- Setting: a suspended carrier is held square at its dock by a fixed probe that slides down into an upright socket tube beside the carrier's mast. The socket is held at its top; this piece ties it to the mast near its foot.
- Mast: aluminium box tube, front face 127 mm wide. Datum: the middle of that face.
- Socket: aluminium tube, 90 mm outside, 3 mm wall. Its axis is 137 mm in front of the face and 40 mm to the right.
- Height: 794 mm over the floor.
- Load: about 1.2 kN sideways from the probe's tip, 30 mm above.
- The probe passes inside the socket, so nothing may enter its bore.
- A handrail limits the room to 222 mm in front of the face. Riders stand close by.
- Six a year, outdoors.

The probe pushes almost level with this piece, so a flat plate loaded in its own plane does the work. Without it, the push would act about 590 mm below the socket's upper fixing and bend the thin tube there.

I laser-cut it from 8 mm 6061-T6. It meets the mast over the face's full 127 mm, so the moment at that weld gives only 1,200 x 137 / 21,500 = 8 MPa. The welds reach both side walls of the mast, which are stiffer than the middle of its face.

The socket goes through the hole before it is welded, so its bore stays clear. The hole is 91.5 mm, because stock tube of 90 mm can measure over half a millimetre more, and would jam in a close hole of 90.2 mm. The welds bridge the gap. About 16 mm of plate is then left round the hole at its thinnest. The outline slants across to the socket, ends 199 mm from the face, and has 40 mm corners, because riders brush past it.

The part in OpenSCAD (millimetres):

```openscad
// Dock stay. Ties the socket's foot to the mast.
//
// The origin lies 15 mm behind the middle of the mast's front face, level with the plate's underside; the socket lies toward -Y.

$fn = 192;

TUBE = 76;
SOCKET_PLAY = 1.5;  // stock tube can measure over half a millimetre more than its 90; the welds bridge the gap
MAST = [127, TUBE, 3.2];
MAST_Y = 23;
DOCK_AT = [40, -152];
DOCK_SOCKET = [90, 3, 710];
DOCK_STAY_T = 8;
eps = 0.01;

// Points of the convex corner p between its neighbours a and b, rounded to radius r.
function corner(a, p, b, r) =
    r == 0 ? [p] :
    let (
        u = (a - p) / norm(a - p),
        v = (b - p) / norm(b - p),
        centre = p + (u + v) * r / abs(cross(u, v)),
        start = atan2(-u.y, -u.x) - 90,
        turn = 180 - acos(u * v),
        n = ceil($fn * turn / 360)
    )
    [for (i = [0:n]) centre + r * [cos(start + turn * i / n), sin(start + turn * i / n)]];

// Flat plate on z = 0. outline: [x, y, corner radius], convex, anticlockwise; holes: [d, x, y].
module plate(outline, thickness, holes = []) {
    n = len(outline);
    points = [for (p = outline) [p[0], p[1]]];
    difference() {
        linear_extrude(thickness)
            polygon([
                for (i = [0:n - 1])
                    each corner(points[(i + n - 1) % n], points[i], points[(i + 1) % n], outline[i][2])
            ]);
        for (h = holes)
            translate([h[1], h[2], -eps])
                cylinder(d = h[0], h = thickness + 2 * eps);
    }
}

x = DOCK_AT[0];
y = DOCK_AT[1];
r = DOCK_SOCKET[0] / 2 + 17;
face = MAST_Y - MAST[1] / 2;

plate(
    [
        [-MAST[0] / 2, face, 0],
        [x - r, y - r, 40],
        [x + r, y - r, 40],
        [x + r, y + r, 40],
        [MAST[0] / 2, face, 0]
    ],
    DOCK_STAY_T,
    [[DOCK_SOCKET[0] + SOCKET_PLAY, x, y]]
);
```
